- **Job:** the visible back and head of a cricket-shaped toy robot, which also holds its cells.
- **Datum:** z = 0 on the deck card, x = 0 on the centre line, y towards the tail.
- **Deck:** 41 mm wide, y = -37 to 75, with 3 mm holes, 3 mm deep, at (0, 13) and (0, 56). Hot glue along the shell's rim holds it there.
- **Leg wires:** they rise beside the body. Their inner faces are at x = ±23.4 (y = -27), ±21.9 (y = -1) and ±22 (y = 25).
- **Cells:** two IEC LR03 side by side, each up to 10.5 × 44.5 mm.
- **Contacts:** strips 0.3 mm thick clip over a 1.5 mm wall, with barbs 4.5 mm below its top. Two are 8 mm wide at x = ±5.5; one, 19 mm wide, bridges the cells. Pips stand 0.7 mm high; springs are 5.2 mm long when free. Each end takes 12 N.
- **Door:** 24.4 mm wide, y = 8.6 to 62.4, 1.3 mm thick. A 12 mm latch reaches y = 3.2 and an 8.2 mm round tongue y = -3.6. Lugs go under the roof behind it.
- **Leads:** 1.5 and 1 mm, leaving on the +x side near y = 20.
- **Eyes:** two, with flat 12 mm backs.
- **Number:** 1,000 a year, at low cost.

Skin, cell bay and door seat in one piece save parts and joints, which suits moulded ABS. The mould parts at the rim and needs no slides: the cavity forms the skin and bay, the core the hollow and the pins.

- **Skin:** 1.6 mm thick, 125 mm long and 43 mm wide at the head, with sides that lean in for draft.
- **Bay:** 48.4 × 22.6 mm. The longest cell, two strips and a pip leave about 2.6 mm for a 5.2 mm spring. The floor's underside is 4 mm above the deck, so leads pass below.
- **Contacts:** 1.5 mm end walls take the clips, with a step under which the barbs snap. An upright rib keeps plus from minus.
- **Door seat:** 1.35 mm deep, with 1.1 mm ledges along the bay. A bar under the tongue takes the thumb's push.
- **Deck:** two tapered pins place the shell. A 5.5 × 2.4 mm rim notch lets both leads out.
- **Eyes:** each gets a small flat, since the head is curved.

The part in CadQuery (millimetres):

```python
"""Shell."""

import math
import cadquery as cq

CARD_T = 3
PEG_D = 2.9
PEG_DRAFT = 0.6
PEG_LEAD_IN = 0.4
PEG_SHORT = 0.5
WALL, DRAFT = 1.6, 1
NOSE_Y, BROW_Y, NECK_Y, RUMP_Y, TAIL_Y = -46.5, -26, -11, 58, 78.5
HEAD_W, HEAD_H = 43, 18.8
NECK_W, NECK_H = 38.6, 17.2
BACK_W, BACK_H, RUMP_W = 40, 18.2, 41.5
SHOULDER_L = 14  # over which the neck swells to the back
ARCH_FULL, NOSE_FULL, TAIL_FULL = 2.4, 2.3, 3  # powers of the superellipses
SEAM_W, SEAM_DEPTH = 0.5, 0.3  # the seam between head and back
SHELL_PINS = [(0, 13), (0, 56)]  # they place the shell on the deck card
LEAD_NOTCH_Y, LEAD_NOTCH_W, LEAD_NOTCH_H = 20, 5.5, 2.5  # the rim's hot glue fills it and grips both leads
CELL_X = 5.5
BAY_FRONT, BAY_L, BAY_W, BAY_FLOOR_Z = 10.5, 48.4, 22.6, 5.6
BAY_SIDE, BAY_END, BAY_END_Z, BAY_DRAFT = 1.8, 1.5, 14, 0.6
BAY_RIB_T, BAY_RIB_H, BAY_FILLET = 1, 2, 0.6
SEAT_RAIL_W, SEAT_RAIL_Z = 2.4, 12.6  # the side walls run on under both ends of the door's seat, where its heel rides as it tips
BAY_REAR = BAY_FRONT + BAY_L
CLIP_W = 8
CLIP_BARB_AT = 4.5
CLIP_PLAY = 0.15
GUIDE_H, GUIDE_LEAD_IN, WALL_STEP = 1, 0.4, 0.35  # ribs on the end walls give each clip its own pocket and keep plus from minus
DOOR_W, DOOR_FRONT, DOOR_REAR = 24.4, 8.6, 62.4
DOOR_SEAT = 1.35
DOOR_GAP = 0.2
LATCH_W = 12
LATCH_FRONT = 3.2
SHELF_W, SHELF_FRONT, SHELF_REAR, SHELF_Z = 11.6, -2.5, 1.5, 15.3  # a bar of the shell bears the tongue when a thumb presses on it
TONGUE_W, TONGUE_TIP, TONGUE_GAP = 8.2, -3.6, 1
EYE_X, EYE_Y, EYE_SEAT = 9.6, -39.5, 0.35  # each lies on a small flat
EYE_D = 12


def tan(degrees):
    return math.tan(math.radians(degrees))


def arch(y, half, high, foot, lean):
    """One section of the skin: a superellipse that stands on z = foot and leans in from there."""
    turns = [math.pi / 2 * k / 6 for k in range(1, 7)]
    spots = [(math.cos(t), math.sin(t), (math.cos(t) ** ARCH_FULL + math.sin(t) ** ARCH_FULL) ** (-1 / ARCH_FULL)) for t in turns]
    rise = high - foot
    right = [(half, 0)] + [((half - lean * rise * s * r) * c * r, rise * s * r) for c, s, r in spots]
    points = [cq.Vector(x, y, foot + z) for x, z in right + [(-x, z) for x, z in right[-2::-1]]]
    step = rise * math.pi / 12
    curve = cq.Edge.makeSpline(
        points,
        tangents=[cq.Vector(-lean, 0, 1) * step, cq.Vector(-lean, 0, -1) * step],
        parameters=list(range(len(points))),
        scale=False,
    )
    return cq.Wire.assembleEdges([curve, cq.Edge.makeLine(points[-1], points[0])])


def dome_rows(y_wide, y_end, half, high, full):
    """Rows (y, half width, height, lean) that close the skin from y_wide to y_end."""
    rows = []
    for angle in range(0, 85, 7):
        c, s = math.cos(math.radians(angle)), math.sin(math.radians(angle))
        r = (c ** full + s ** full) ** (-1 / full)
        rows.append((y_wide + (y_end - y_wide) * s * r, half * c * r, high * c * r, tan(1.5 * DRAFT) * min(1 / c ** 1.5, 8)))
    return rows


def skin(under=0):
    """Head and back as one solid, or what lies so far under their surface."""
    foot, lean = -0.2 * bool(under), tan(1.5 * DRAFT)

    def blend(y, wide, narrow, share):
        return (y, (wide[0] + (narrow[0] - wide[0]) * share) / 2 - under, wide[1] + (narrow[1] - wide[1]) * share - under, lean)

    neck, back = (NECK_W, NECK_H), (BACK_W, BACK_H)
    head_rows = dome_rows(BROW_Y, NOSE_Y + under, HEAD_W / 2 - under, HEAD_H - under, NOSE_FULL)[::-1]
    head_rows += [blend(BROW_Y + (NECK_Y - BROW_Y) * k / 5, (HEAD_W, HEAD_H), neck, (k / 5) ** NOSE_FULL) for k in range(1, 6)]
    shoulder = NECK_Y + SHOULDER_L
    back_rows = [blend(NECK_Y + SHOULDER_L * k / 4, back, neck, (1 - k / 4) ** 3) for k in range(4)]
    back_rows += [blend(shoulder + (RUMP_Y - shoulder) * k / 14, back, (RUMP_W, BACK_H), (k / 14) ** 2) for k in range(14)]
    back_rows += dome_rows(RUMP_Y, TAIL_Y - under, RUMP_W / 2 - under, BACK_H - under, TAIL_FULL)
    head_part, back_part = [
        cq.Solid.makeLoft([arch(y, half, high, foot, slope) for y, half, high, slope in rows])
        for rows in (head_rows, back_rows)
    ]
    return cq.Workplane(obj=head_part).union(cq.Workplane(obj=back_part))


def on_skin(x, y):
    """The point of the skin over (x, y), and its outward normal."""
    body = skin().val()
    inside = cq.Edge.makeLine(cq.Vector(x, y, -1), cq.Vector(x, y, HEAD_H + 2)).intersect(body)
    top = max(inside.Vertices(), key=lambda v: v.Z)
    face = min(body.Faces(), key=lambda f: f.distance(top))
    return top.Center(), face.normalAt(top.Center()).normalized()


def eye_plane(side):
    point, normal = on_skin(side * EYE_X, EYE_Y)
    return cq.Plane(origin=point - normal * EYE_SEAT, xDir=cq.Vector(0, 0, 1).cross(normal), normal=normal)


def door_outline(gap=0, tip_gap=0):
    """The door with its latch tab and tongue, seen from above."""
    door, latch, tongue = DOOR_W / 2 + gap, LATCH_W / 2 + 2 * gap, TONGUE_W / 2 + gap
    nose = TONGUE_TIP - tip_gap + tongue
    return (
        cq.Workplane("XY")
        .moveTo(-tongue, nose)
        .threePointArc((0, nose - tongue), (tongue, nose))
        .lineTo(tongue, LATCH_FRONT - gap)
        .lineTo(latch, LATCH_FRONT - gap)
        .lineTo(latch, DOOR_FRONT - gap)
        .lineTo(door, DOOR_FRONT - gap)
        .lineTo(door, DOOR_REAR + gap)
        .lineTo(-door, DOOR_REAR + gap)
        .lineTo(-door, DOOR_FRONT - gap)
        .lineTo(-latch, DOOR_FRONT - gap)
        .lineTo(-latch, LATCH_FRONT - gap)
        .lineTo(-tongue, LATCH_FRONT - gap)
        .close()
    )


def drafted_block(width, y0, y1, z0, z1, draft):
    """A block of these sizes at z0, whose sides lean in by draft on the way to z1."""
    lean = abs(z1 - z0) * tan(draft)
    return (
        cq.Workplane("XY", origin=(0, (y0 + y1) / 2, z0))
        .rect(width, y1 - y0)
        .workplane(offset=z1 - z0)
        .rect(width - 2 * lean, y1 - y0 - 2 * lean)
        .loft()
    )


def tongue_shelf():
    return drafted_block(SHELF_W, SHELF_FRONT, SHELF_REAR, HEAD_H, SHELF_Z, DRAFT)


def contact_guides():
    """Upright ribs on the bay's end walls: one in each corner, and one between the plus and the minus clip."""
    outer, inner = CELL_X + CLIP_W / 2 + CLIP_PLAY, CELL_X - CLIP_W / 2 - CLIP_PLAY
    corners = [(side * (outer + inner), y) for side in (-1, 1) for y in (BAY_FRONT, BAY_REAR)]
    guide = (
        drafted_block(2 * inner, -GUIDE_H, GUIDE_H, BAY_FLOOR_Z - WALL / 2, BAY_END_Z, BAY_DRAFT)
        .faces(">Z")
        .edges()
        .chamfer(GUIDE_LEAD_IN)
    )
    return [guide.translate((x, y, 0)) for x, y in [(0, BAY_FRONT), *corners]]


def peg(length):
    """A locating peg that stands on z = 0, with a lead-in at its tip."""
    cone = cq.Solid.makeCone(PEG_D / 2, PEG_D / 2 - length * tan(PEG_DRAFT), length)
    return cq.Workplane(obj=cone).faces(">Z").edges().chamfer(PEG_LEAD_IN)


def shell_pins():
    root = BAY_FLOOR_Z - WALL
    pin = peg(root + CARD_T - PEG_SHORT).rotate((0, 0, 0), (1, 0, 0), 180)
    return [pin.translate((x, y, root)) for x, y in SHELL_PINS]


def shell_outside():
    """The skin less all that is sunk into it from above: door seat, cell bay, latch opening, neck seam and eye flats."""
    top = HEAD_H + 2
    seat = door_outline(DOOR_GAP, TONGUE_GAP).extrude(top).cut(skin(DOOR_SEAT))
    openings = (
        door_outline(DOOR_GAP, TONGUE_GAP)
        .extrude(top)
        .intersect(cq.Workplane("XY", origin=(0, 0, BAY_END_Z)).box(BAY_W, 2 * TAIL_Y, top, centered=(True, True, False)))
        .cut(tongue_shelf())
    )
    bay = (
        drafted_block(BAY_W, BAY_FRONT, BAY_REAR, BAY_END_Z, BAY_FLOOR_Z, BAY_DRAFT)
        .edges("not >Z")
        .fillet(BAY_FILLET)
    )
    rib = cq.Workplane("XY", origin=(0, BAY_FRONT + BAY_L / 2, BAY_FLOOR_Z)).box(
        BAY_RIB_T, BAY_L / 2, BAY_RIB_H, centered=(True, True, False)
    )
    bay = bay.cut(rib)  # parts the cells
    for guide in contact_guides():
        bay = bay.cut(guide)
    core = cq.Solid.extrudeLinear(
        arch(NECK_Y - SEAM_W, NECK_W / 2 - SEAM_DEPTH, NECK_H - SEAM_DEPTH, -0.2, tan(1.5 * DRAFT)),
        [],
        cq.Vector(0, 2 * SEAM_W, 0),
    )
    seam = cq.Workplane("XY", origin=(0, NECK_Y, 0)).box(HEAD_W, SEAM_W, 2 * top).cut(cq.Workplane(obj=core))
    outside = skin()
    for sunk in (seat, openings, bay, seam):
        outside = outside.cut(sunk)
    for side in (-1, 1):
        outside = outside.cut(cq.Workplane(eye_plane(side)).circle(EYE_D / 2 + 1).extrude(2))
    return outside


def shell_inside():
    """The hollow under the skin and round the cell bay, with the notch for the leads."""
    grow = (HEAD_H - BAY_END_Z) * tan(BAY_DRAFT)
    tub_w = BAY_W + 2 * (BAY_SIDE + grow)
    tub = (
        drafted_block(tub_w, BAY_FRONT - BAY_END - grow, BAY_REAR + BAY_END + grow, HEAD_H, BAY_FLOOR_Z - WALL, BAY_DRAFT)
        .edges("not >Z")
        .fillet(BAY_FILLET + WALL / 2)
    )
    step_z = BAY_END_Z - CLIP_BARB_AT + CLIP_PLAY
    lean = (BAY_END_Z - step_z) * tan(BAY_DRAFT)
    for face, way in ((BAY_FRONT - BAY_END, 1), (BAY_REAR + BAY_END, -1)):  # steps for the clips' barbs
        ends = sorted((face - way * BAY_END, face + way * (WALL_STEP + lean)))
        tub = tub.cut(drafted_block(2 * (CELL_X + CLIP_PLAY) + CLIP_W, *ends, step_z, 0, -BAY_DRAFT))
    rail = drafted_block(SEAT_RAIL_W, DOOR_FRONT - DOOR_GAP - BAY_END, DOOR_REAR + DOOR_GAP + BAY_END, HEAD_H, SEAT_RAIL_Z, BAY_DRAFT)
    for side in (-1, 1):
        tub = tub.union(rail.translate((side * (tub_w - SEAT_RAIL_W) / 2, 0, 0)))
    foot, head = LEAD_NOTCH_W / 2, LEAD_NOTCH_W / 2 - LEAD_NOTCH_H / tan(85)
    notch = (
        cq.Workplane("YZ", origin=(BACK_W / 2 - 2 * WALL, LEAD_NOTCH_Y, -0.1))
        .polyline([(-foot, 0), (foot, 0), (head, LEAD_NOTCH_H), (-head, LEAD_NOTCH_H)])
        .close()
        .extrude(3 * WALL)
        .edges("|X and >Z")
        .fillet(1)
    )
    return skin(WALL).cut(tub).cut(tongue_shelf()).union(notch)


shell = shell_outside().cut(shell_inside())
for pin in shell_pins():
    shell = shell.union(pin)

result = shell
```
